Nine hundred thousand nuts a year go into a toy robot that small children bolt together, and the moulds that make them have no unscrewing cores. Each runs on a right-handed plastic thread 13 mm outside, 11 mm at the root and 3 mm pitch, clamps a strip on a ring between 13.8 and 16.4 mm in diameter with about 70 N, and is held by a 17 mm wrench or in the fingers. From the nut's axis other parts sweep past at 10.8 mm, and at the hip a wheel stands 8.5 mm from the face that the nut clamps; a child should not have to care which way round it goes on.

A full inside thread would have to be unscrewed from its core. One turn is enough: a ridge of 330° in a plain 13.5 mm bore overlaps the bolt's thread by 0.8 mm, so 70 N bears on about 28 mm², or 2.5 MPa. Two core pins meet along the crest of that single ridge and pull straight out, one from each side.

The ridge has 0.48 mm of play along the axis each way, which lets a child start it easily and forgives moulding spread. Both mouths are chamfered and the nut is the same from either side, so it goes on either way up.

At 6 mm thick it holds the whole turn and leaves 2.5 mm to the wheel at the hip. The 17 mm hexagon has rounded corners that reach 9.7 mm from the axis, inside the 10.8 mm sweep. ABS matches the bolts in stiffness and colours through.

The part in CadQuery (millimetres):

```python
"""Nut. About its middle; it goes on either way up."""

from math import cos, radians, tan
import cadquery as cq

LEAD_IN = 0.4  # chamfer of tips and mouths
LEAD = 3
CREST_W = 0.7
FLANK = 0.4  # slope of each flank
RIDGE_SINK = 0.25  # the ridge's foot lies this far within its shank or bore
BORE_D = 13.5  # inside threads are one turn of ridge in a plain bore, which bears 500 N
BORE_CREST_D = 11.4
HEX_AF = 17
HEX_CORNER_R = 1
HEX_EDGE_R = 0.6
NUT_H = 6
NUT_RIDGE = 330  # degrees
NUT_MOUTH_D = 13.9
NUT_FACE_D, NUT_CHAMFER = 16.6, 30  # its corners are chamfered from this circle


def lean(length, angle):
    return length * tan(radians(angle))


def ridge(foot_d, crest_d, angle):
    """A length of thread ridge that starts on +X at z = 0."""
    crest = crest_d / 2
    foot = foot_d / 2 + (RIDGE_SINK if foot_d > crest_d else -RIDGE_SINK)
    half = CREST_W / 2 + FLANK * abs(foot - crest)
    path = cq.Wire.makeHelix(LEAD, LEAD * angle / 360, foot)
    return (
        cq.Workplane("XZ")
        .polyline([(foot, -half), (crest, -CREST_W / 2), (crest, CREST_W / 2), (foot, half)])
        .close()
        .sweep(cq.Workplane(obj=path), isFrenet=True)
    )


r, h, face = BORE_D / 2, NUT_H / 2, NUT_FACE_D / 2

part = (
    cq.Workplane("XY")
    .polygon(6, HEX_AF / cos(radians(30)))
    .extrude(h, both=True)
    .edges("|Z")
    .fillet(HEX_CORNER_R)
    .faces("|Z")
    .edges()
    .fillet(HEX_EDGE_R)
)

for way in (-1, 1):
    corner_cut = (
        cq.Workplane("XZ")
        .polyline([
            (face - 1, way * (h + lean(1, NUT_CHAMFER))),
            (face + 2, way * (h - lean(2, NUT_CHAMFER))),
            (face + 2, way * (h + 1)),
        ])
        .close()
        .revolve(360, (0, 0), (0, 1))
        .rotate((0, 0, 0), (0, 0, 1), 30)
    )
    part = part.cut(corner_cut)

bore = (
    cq.Workplane("XZ")
    .polyline([
        (0, -h),
        (NUT_MOUTH_D / 2, -h),
        (r, LEAD_IN - h),
        (r, h - LEAD_IN),
        (NUT_MOUTH_D / 2, h),
        (0, h),
    ])
    .close()
    .revolve(360, (0, 0), (0, 1))
    .rotate((0, 0, 0), (0, 0, 1), 180)
)

thread = (
    ridge(BORE_D, BORE_CREST_D, NUT_RIDGE)
    .rotate((0, 0, 0), (0, 0, 1), -NUT_RIDGE / 2)
    .translate((0, 0, -LEAD * NUT_RIDGE / 2 / 360))
)

result = part.cut(bore).union(thread)
```
